This is the moving rod of a linear actuator: it carries up to 3,400 N in push and pull from a bronze nut to a 16 mm pin, and slides through a 30 mm bush and a rubber wiper in dust and splashing water. From its tip, the pin's centre is at 12 mm in a fork 31 mm wide, a 25.45 mm steel plug that shares the pin's load lies between 1 and 25.8 mm, and the nut's flange meets the rod's end at 301 mm, with an M27 x 1 spigot reaching 18 mm inside. A lead screw with a 24.6 mm guide on its end enters from the nut's side to within 48 mm of the tip; 3,000 rods are needed a year.

The screw must run inside, so the rod begins as drawn C45 tube with a 25 mm bore, which leaves the 24.6 mm guide 0.2 mm a side. Only the ends are turned.

The thinnest full ring is at the M27 x 1 thread, where about 1.5 mm of wall remains: 3,400 N on 130 mm² is 26 MPa. The thread is 19 mm long, for a spigot of 18 mm, and its 26 mm core bore runs on for 3 mm behind it.

At the tip the bore opens to 25.5 mm for 26 mm and takes the plug. The pin hole is reamed to 16 mm and countersunk to 18 mm, so its edge does not cut the pin. Wiper and bush need a hard, smooth surface that does not rust, so the outside is ground to 29.92 mm and hard chromed to 30 mm.

The model, in FreeCAD:

```python
"""Push rod."""

import math
import FreeCAD as App
import Part
from FreeCAD import Vector

STROKE = 200
STROKE_LEFT = 12
HUB_FRONT = -31
STOP_T = 4
NUT_L = 32
NUT_HUB_L = 2
NUT_FLANGE_L = 12
ROD_THREAD_D = 27
ROD_PITCH = 1
THREAD_BACK = HUB_FRONT - STOP_T
THREAD_FRONT = THREAD_BACK - STROKE - NUT_L
NUT_X = THREAD_FRONT + STROKE_LEFT
NUT_SPIGOT_L = NUT_L - NUT_HUB_L - NUT_FLANGE_L
ROD_D, ROD_TIP, PIN_D, PIN_Z, PIN_SINK_D = 30, -538, 16, 12, 18  # the pin holes are 16 H9
ROD_BORE, PLUG_D, PLUG_L, ROD_THREAD_L = 25, 25.5, 26, 19
ROD_L = NUT_X + NUT_SPIGOT_L - ROD_TIP
ROD_GROUND_D = ROD_D - 0.08  # leaves room for the chrome
ROD = [(PLUG_D, 0, 0.4), (ROD_GROUND_D, 0, 1), (ROD_GROUND_D, ROD_L, 0.4), (ROD_THREAD_D, ROD_L), (ROD_THREAD_D, ROD_L - ROD_THREAD_L),
       (ROD_THREAD_D - ROD_PITCH, ROD_L - ROD_THREAD_L), (ROD_THREAD_D - ROD_PITCH, ROD_L - ROD_THREAD_L - 3), (ROD_BORE, ROD_L - ROD_THREAD_L - 3),
       (ROD_BORE, PLUG_L), (PLUG_D, PLUG_L)]


def chamfered(profile):
    """The corners (diameter, z) of a closed profile, with its chamfers worked in."""
    corners = []
    for before, (d, z, *edge), after in zip(profile[-1:] + profile[:-1], profile, profile[1:] + profile[:1]):
        if not edge or not edge[0]:
            corners.append((d, z))
            continue
        for d_next, z_next, *_ in (before, after):
            share = edge[0] / math.hypot((d_next - d) / 2, z_next - z)
            corners.append((d + (d_next - d) * share, z + (z_next - z) * share))
    return corners


def section(profile):
    """The half section of a round piece."""
    points = [Vector(0, d / 2, z) for d, z in chamfered(profile)]
    return Part.Face(Part.makePolygon(points + points[:1]))


rod = section(ROD).revolve(Vector(0, 0, 0), Vector(0, 0, 1), 360)

# both pin holes with their 90 degree countersinks, as one turned piece across the rod
sink = (PIN_SINK_D - PIN_D) / 2
pin_points = [Vector(x, y, PIN_Z) for x, y in (
    (-ROD_D / 2, 0), (ROD_D / 2, 0), (ROD_D / 2, PIN_SINK_D / 2), (ROD_D / 2 - sink, PIN_D / 2),
    (-ROD_D / 2 + sink, PIN_D / 2), (-ROD_D / 2, PIN_SINK_D / 2))]
pin_holes = Part.Face(Part.makePolygon(pin_points + pin_points[:1])).revolve(Vector(0, 0, PIN_Z), Vector(1, 0, 0), 360)

result = rod.cut(pin_holes)
Part.show(result)
```
